We need the link that joins a robot arm's turning base to its upper arm, 500 a year. Take the crossing of the vertical base axis and the level shoulder axis as datum. The base's torque wheel meets the link 130 mm below it, with a 164 mm register and twelve M8 screws on a 180 mm circle. The shoulder reducer seats 98 mm out along the level axis. Its body is 186 mm across and 46 deep, stepped down to 176 over the last 20, and its flange is 218 mm across and 23 thick, with twelve M8 holes on 202 mm. A 6 mm dowel on each of the two screw circles clocks wheel and reducer, straight to the left as one looks out along the level axis. A 220 × 8 mm shaft seal goes in front of the reducer, and the upper arm turns from 152 mm outward. Both neighbours are about 230 mm across.

The drive reaches 175 mm back from its seat, and fitters work at its rear with the link in place and must find its zero again. A 23 mm cable bundle passes from axis to axis. Peak torque is 1,900 N m, and coolant splashes the outside.

The link must turn a corner, carry 1,900 N m and stay hollow for drive and cables. I sand cast it in A356 on a core and machine only the seats and faces. The skin is 228 mm across at both ends, with a 10 mm wall. As a closed ring that gives 1.9 × 10⁶ / 358,000 ≈ 5 MPa, which leaves room for a large opening.

That opening cuts off the outer corner, right behind the drive. Its flat seat is 14 mm thick and 20 wide, with six M4 threads for a cover.

The reducer bolts to a 24 mm thick ring, 52 mm inside the mouth. In front of it the bore opens to 218.5 mm for the flange and 220 for the seal. This leaves a sleeve of 4.75 and 4 mm, which is enough because it carries only the seal. A 4 mm deep mastering hole would nearly pierce that sleeve, so it sits 64 mm behind the face, in the thick ring.

The part in FreeCAD (millimetres):

```python
"""Shoulder. The origin is the crossing of the two axes; x points down to the base, y out along the shoulder axis."""

import math
import FreeCAD as App
import Part
from FreeCAD import Vector

J2_HEIGHT = 370  # the shoulder axis, J2, above the underside of the arm's base
SEAM = 2  # gap between two links at a joint
METRIC = {4: (0.7, 3.3), 8: (1.25, 6.8)}  # pitch, drill
RUN_OUT = 2.5  # pitches of drilled hole below a blind thread
CLOSE = 0.04
LEAD_IN = 0.5
BOLTS, FIRST_BOLT = 12, 15  # screws on every joint circle, and the angle of the first
DOWEL, DOWEL_HOLE = 6, 7
DOWEL_PLAY = 0.1  # where a pilot centres, the dowel only clocks
ZERO_HOLE, ZERO_DEEP, ZERO_BACK = 3, 4, 12  # for the mastering gauge: the holes on the two sides of a seam line up at the axis' zero
MOUTH_ZERO_BACK = 64  # its hole lies behind the thin sleeve
REDUCER_OD, REDUCER_PCD, REDUCER_BODY, REDUCER_FACE = 218, 202, 186, 36
SENSOR_THICK, SENSOR_PCD, SENSOR_PILOT = 18, 180, 164
SEAL_OD, SEAL_WIDE = 220, 8  # J2's runs in a wider seal, whose seat lets the reducer's flange pass
FLANGE_PLAY, SEAL_STOP = 1, 0.75  # round a reducer's flange, on the diameter; the narrowest shoulder under a lip seal
JOINT_M, TAP = 8, 15
END_WALL, END_R = 24, 114
SHOULDER_ROWS = (
    (114, 156, -114, 156, 114, 2), (114, 142, -114, 105, 114, 2), (114, 130, -117, 40, 114, 2), (115, 123, -125, -25, 115, 2.1),
    (116, 120, -127, -72, 115, 2.3), (118, 118, -112, -110, 115, 2.5), (120, 116, -74, -131, 115, 2.4), (123, 115, -20, -134, 115, 2.2),
    (127, 114, 40, -125, 114, 2.1), (131, 114, 92, -116, 114, 2), (136, 114, 136, -114, 114, 2))
LINK_WALL = 10
J1_FACE = 240
J2_FACE = 152
SHOULDER_FOOT = App.Placement(Vector(J2_HEIGHT - J1_FACE, 0, 0), App.Rotation(Vector(0, 1, 0), 90))
SHOULDER_MOUTH = App.Placement(Vector(0, J2_FACE - SEAM, 0), App.Rotation(Vector(1, 0, 0), -90))
PILOT_DEEP, CORED_UNDER, CORE_FILLET = 4, 12, 3
CORNER_A, CORNER_B = Vector(-115, 70, 0), Vector(45, -124, 0)
CORNER_LIP, CORNER_THICK, CORNER_M, CORNER_INSET = 20, 14, 4, 10
CORNER_SCREWS = (0.12, 0.42, 0.8)

SEAT_DEPTH = REDUCER_FACE + SENSOR_THICK - SEAM  # from the link's mouth down to the seat of its reducer
FOOT_DEPTH, MOUTH_DEPTH = END_WALL, END_WALL + SEAT_DEPTH


def placed(shape, at):
    return shape.transformed(at.toMatrix())


def polar(r, angle, z=0):
    return Vector(r * math.cos(math.radians(angle)), r * math.sin(math.radians(angle)), z)


def bolt_circle(d, z=0):
    return [polar(d / 2, FIRST_BOLT + k * 360 / BOLTS, z) for k in range(BOLTS)]


def chamfered(points):
    """The outline (r, z) of a turned section; a third number breaks that corner."""
    out = []
    for before, point, after in zip([points[-1], *points], points, [*points[1:], points[0]]):
        here = Vector(point[0], 0, point[1])
        if len(point) > 2:
            out += [here + (Vector(p[0], 0, p[1]) - here).normalize() * point[2] for p in (before, after)]
        else:
            out.append(here)
    return out


def turned(points):
    outline = chamfered(points)
    face = Part.Face(Part.makePolygon([*outline, outline[0]]))
    return face.revolve(Vector(0, 0, 0), Vector(0, 0, 1), 360)


def sunk(d, deep, at):
    """A flat-bottomed hole, down from a point."""
    return Part.makeCylinder(d / 2, deep, at - Vector(0, 0, deep))


def tapped(m, deep, at):
    """A blind thread, with its tap drill below it."""
    pitch, drill = METRIC[m]
    return sunk(m, deep, at).fuse(sunk(drill, deep + RUN_OUT * pitch, at)).removeSplitter()


def even(rows, step):
    """Rows at even steps, on curves that pass through the given ones and never overshoot them."""
    gaps = [math.dist(a[2:4], b[2:4]) for a, b in zip(rows, rows[1:])]
    rates = [[(v - u) / h for u, v in zip(a, b)] for a, b, h in zip(rows, rows[1:], gaps)]
    slopes = [rates[0], *([2 * p * q / (p + q) if p * q > 0 else 0 for p, q in zip(a, b)] for a, b in zip(rates, rates[1:])), rates[-1]]
    run, out = [0], []
    for gap in gaps:
        run.append(run[-1] + gap)
    count = round(run[-1] / step)
    for i in range(count + 1):
        s = i * run[-1] / count
        k = max(j for j in range(len(gaps)) if run[j] <= s)
        t, h = (s - run[k]) / gaps[k], gaps[k]
        out.append([(1 + 2 * t) * (1 - t) ** 2 * a + t * (1 - t) ** 2 * h * p + t * t * (3 - 2 * t) * b + t * t * (t - 1) * h * q
                    for a, b, p, q in zip(rows[k], rows[k + 1], slopes[k], slopes[k + 1])])
    return out


def arch(inner, outer, half, full):
    """The upper half of one section."""
    middle, reach, points = (inner + outer) * 0.5, (outer - inner) * 0.5, []
    for k in range(13):
        c, s = -math.cos(k * math.pi / 12), math.sin(k * math.pi / 12)
        n = full if c > 0 else 2
        points.append(middle + (reach * c + Vector(0, 0, half * s)) * (1 / (abs(c) ** n + abs(s) ** n) ** (1 / n)))
    # slopes of the smooth cubic through the points, upright at both ends
    rise = Vector(0, 0, half * math.pi / 12)
    slopes = [rise, *(Vector(0, 0, 0) for k in range(11)), rise * -1]
    for _ in range(40):
        for k in range(1, 12):
            slopes[k] = ((points[k + 1] - points[k - 1]) * 3 - slopes[k - 1] - slopes[k + 1]) * 0.25
    poles = [points[0], points[0] + slopes[0] * (1 / 3)]
    for k in range(1, 12):
        poles.append(points[k] * 2 - points[k + 1] + (slopes[k] * 2 + slopes[k + 1]) * (1 / 3))
    poles += [points[12] - slopes[12] * (1 / 3), points[12]]
    curve = Part.BSplineCurve()
    curve.buildFromPolesMultsKnots(poles, [4] + [1] * 11 + [4], [float(k) for k in range(13)], False, 3)
    return curve.toShape()


def skin(wall=0):
    """The link's outer body, lofted through its rows; with a wall, the room inside it."""
    rows, arches = even(SHOULDER_ROWS, SHOULDER_ROWS[0][4] / 4), []
    for k, row in enumerate(rows):
        before, after = rows[max(k - 1, 0)], rows[min(k + 1, len(rows) - 1)]
        inward = [Vector(after[i + 1] - before[i + 1], before[i] - after[i], 0).normalize() * wall for i in (0, 2)]
        arches.append(arch(Vector(row[0], row[1], 0) + inward[0], Vector(row[2], row[3], 0) - inward[1], row[4] - wall, row[5]))
    origin, up = Vector(0, 0, 0), Vector(0, 0, 1)
    top = Part.makeLoft([Part.Wire([a]) for a in arches], False, False, False, 8).Faces[0]
    ends = [Part.Face(Part.Wire([a, a.mirror(origin, up)])) for a in (arches[0], arches[-1])]
    shell = Part.Compound([top, top.mirror(origin, up), *ends])
    shell.sewShape()
    return Part.makeSolid(shell)


def seat_of(a, b):
    """The plane of a cover's seat: x along the cut, y along the link's Z, z out of the link."""
    along = (b - a).normalize()
    up = Vector(0, 0, 1)
    return App.Placement((a + b) * 0.5, App.Rotation(along, up, along.cross(up), "ZXY"))


def beyond(seat, above=0):
    """All that lies beyond a cover's seat."""
    return placed(Part.makeBox(600, 600, 300, Vector(-300, -300, above)), seat)


def rim(body, seat, inset):
    """The outline of a cover's seat, drawn in by inset."""
    plane = placed(Part.makePlane(600, 600, Vector(-300, -300, 0)), seat)
    section = placed(plane.common(body), seat.inverse())
    half = max(section.Edges, key=lambda e: e.CenterOfMass.y)
    places = [half.FirstParameter, *(half.getParameterByLength(k * half.Length / 16) for k in range(1, 16)), half.LastParameter]
    points = []
    for place in places:
        here, along = half.valueAt(place), half.tangentAt(place)
        across = Vector(along.y, -along.x, 0)
        points.append(here + across * math.copysign(inset, -across.dot(here)))
    points = sorted(points, key=lambda p: p.x)
    curve = Part.BSplineCurve()
    curve.interpolate([*(Vector(p.x, p.y, 0) for p in points), *(Vector(p.x, -p.y, 0) for p in points[-2:0:-1])], PeriodicFlag=True)
    return curve.toShape()


def cover_screws(body, seat):
    edge = rim(body, seat, CORNER_INSET)
    spots = [edge.valueAt(edge.getParameterByLength(edge.Length * share / 2)) for share in CORNER_SCREWS]
    return [Vector(round(p.x), side * round(p.y), 0) for side in (1, -1) for p in spots]


def mouth_section():
    """A reducer's seat, from the bore for its body up to the lead-in of its lip seal."""
    bore = (REDUCER_BODY + CLOSE) / 2
    room = min(REDUCER_OD + FLANGE_PLAY, SEAL_OD - 2 * SEAL_STOP) / 2
    seal = SEAL_OD / 2
    return [(0, -MOUTH_DEPTH - 1), (bore, -MOUTH_DEPTH - 1), (bore, -SEAT_DEPTH, LEAD_IN), (room, -SEAT_DEPTH), (room, -SEAL_WIDE),
            (seal, -SEAL_WIDE), (seal, 0, LEAD_IN), (seal + 1, 0), (seal + 1, 1), (0, 1)]


def foot_section():
    pilot, cored = SENSOR_PILOT / 2, (SENSOR_PILOT - CORED_UNDER) / 2
    return [(0, -FOOT_DEPTH - 1), (cored, -FOOT_DEPTH - 1), (cored, -PILOT_DEEP), (pilot, -PILOT_DEEP), (pilot, 0, LEAD_IN),
            (pilot + 1, 0), (pilot + 1, 1), (0, 1)]


def zero_hole(body, x, y):
    """A mastering hole, where the upright through x, y meets the skin."""
    ray = Part.makeLine(Vector(x, y, 0), Vector(x, y, 200)).common(body)
    z = round(max(v.Z for v in ray.Vertexes), 1)
    return sunk(ZERO_HOLE, ZERO_DEEP + 1, Vector(x, y, z + 1))


def link_room(seat):
    """The hollow of the link, up to its end walls and cover seat."""
    room = skin(LINK_WALL).cut(beyond(seat, -CORNER_THICK))
    for at, depth in ((SHOULDER_FOOT, FOOT_DEPTH), (SHOULDER_MOUTH, MOUTH_DEPTH)):
        room = room.cut(placed(Part.makeCylinder(END_R + 20, depth + 20, Vector(0, 0, -depth)), at))
    edges = [e for f in room.Faces if isinstance(f.Surface, Part.Plane) for e in f.Edges]
    return room.makeFillet(CORE_FILLET, edges)


body = skin()
seat = seat_of(CORNER_A, CORNER_B)

casting = body.cut(beyond(seat))
for at in (SHOULDER_FOOT, SHOULDER_MOUTH):
    casting = casting.cut(placed(Part.makeBox(2.4 * END_R, 2.4 * END_R, 20, Vector(-1.2 * END_R, -1.2 * END_R, 0)), at))
casting = casting.cut(link_room(seat))

window = Part.Face(Part.Wire([rim(body, seat, CORNER_LIP)])).extrude(Vector(0, 0, -CORNER_THICK - 1))
casting = casting.cut(placed(window, seat))
casting = casting.cut([placed(tapped(CORNER_M, 2 * CORNER_M, p), seat) for p in cover_screws(body, seat)])

casting = casting.cut(placed(turned(foot_section()), SHOULDER_FOOT))
holes = [tapped(JOINT_M, TAP, p) for p in bolt_circle(SENSOR_PCD)]
holes.append(sunk(DOWEL + DOWEL_PLAY, DOWEL_HOLE, Vector(SENSOR_PCD / 2, 0, 0)))
casting = casting.cut([placed(hole, SHOULDER_FOOT) for hole in holes])

casting = casting.cut(placed(turned(mouth_section()), SHOULDER_MOUTH))
holes = [tapped(JOINT_M, TAP, p) for p in bolt_circle(REDUCER_PCD, -SEAT_DEPTH)]
holes.append(sunk(DOWEL, DOWEL_HOLE, polar(REDUCER_PCD / 2, 90, -SEAT_DEPTH)))
casting = casting.cut([placed(hole, SHOULDER_MOUTH) for hole in holes])

casting = casting.cut([zero_hole(body, J2_HEIGHT - J1_FACE - ZERO_BACK, 0), zero_hole(body, 0, J2_FACE - SEAM - MOUTH_ZERO_BACK)])

result = casting
Part.show(result)
```
